The knob on top of our table lamp holds the shade down and doubles as the place where people pick the lamp up. Datum is the top face of the shade's steel washer.

A 1/4-27 stud (6.35 mm) stands 9 mm above the datum. The washer's hole is 6.8 mm, but shades from other shops often have 10.5 mm, and those must be clamped too. Three spokes of 5 mm wire lie on the washer and start 8 mm from the axis. It is done up by hand, and the lamp weighs 57 N. There is room for 40 mm of height. It should match dark bronze metalwork. 10,000 a year.

The foot has to fit between a 10.5 mm hole and spokes that begin at radius 8. A 14 mm stem does it: it overlaps the large hole by 1.75 mm all round and clears the spokes by 1 mm. It goes up 7 mm, past the 5 mm wires, before the knob widens.

From there a 45 degree cone opens to 21 mm, which gives fingers something to pull up on, and a shallow 1.5 mm crown closes the top at 25.7 mm.

The thread is 12 mm deep for a 9 mm stud, so the foot seats on the washer before the stud runs out of thread. The 5.4 mm drill goes to 15 mm. Nine millimetres of thread carry 57 N easily.

Every surface is round about one axis, so it is turned from free-cutting steel bar, then powder coated with the thread masked.

CAD program (CadQuery, mm):

```python
"""Finial."""

import math

import cadquery as cq

HEIGHT = 800
LEG_TOP = 484
NECK_H = 46
SPIDER_T = 3
HARP_H = 241.3
STUD_D = 6.35
FINIAL_D, FINIAL_CROWN = 21, 1.5
FINIAL_STEM_D, FINIAL_STEM_H = 14, 7
FINIAL_THREAD, FINIAL_DRILL, FINIAL_DRILL_DEPTH = 12, 5.4, 15
SADDLE_Z = LEG_TOP + NECK_H
BRACKET_Z = SADDLE_Z + HARP_H
FINIAL_Z = BRACKET_Z + SPIDER_T
FINIAL_H = HEIGHT - FINIAL_Z

rim = (FINIAL_D / 2, FINIAL_H - FINIAL_CROWN)
crown_r = ((FINIAL_D / 2) ** 2 + FINIAL_CROWN**2) / (2 * FINIAL_CROWN)
half_angle = math.asin(FINIAL_D / 2 / crown_r) / 2
crown_mid = (
    crown_r * math.sin(half_angle),
    FINIAL_H - crown_r * (1 - math.cos(half_angle)),
)

body = (
    cq.Workplane("XZ")
    .moveTo(0, 0)
    .lineTo(FINIAL_STEM_D / 2, 0)
    .lineTo(FINIAL_STEM_D / 2, FINIAL_STEM_H)
    .lineTo(FINIAL_D / 2, FINIAL_STEM_H + (FINIAL_D - FINIAL_STEM_D) / 2)
    .lineTo(*rim)
    .threePointArc(crown_mid, (0, FINIAL_H))
    .close()
    .revolve(360, (0, 0, 0), (0, 1, 0))
)

thread = cq.Workplane("XY").circle(STUD_D / 2).extrude(FINIAL_THREAD)
drill = cq.Workplane("XY").circle(FINIAL_DRILL / 2).extrude(FINIAL_DRILL_DEPTH)

result = body.cut(thread).cut(drill)
```
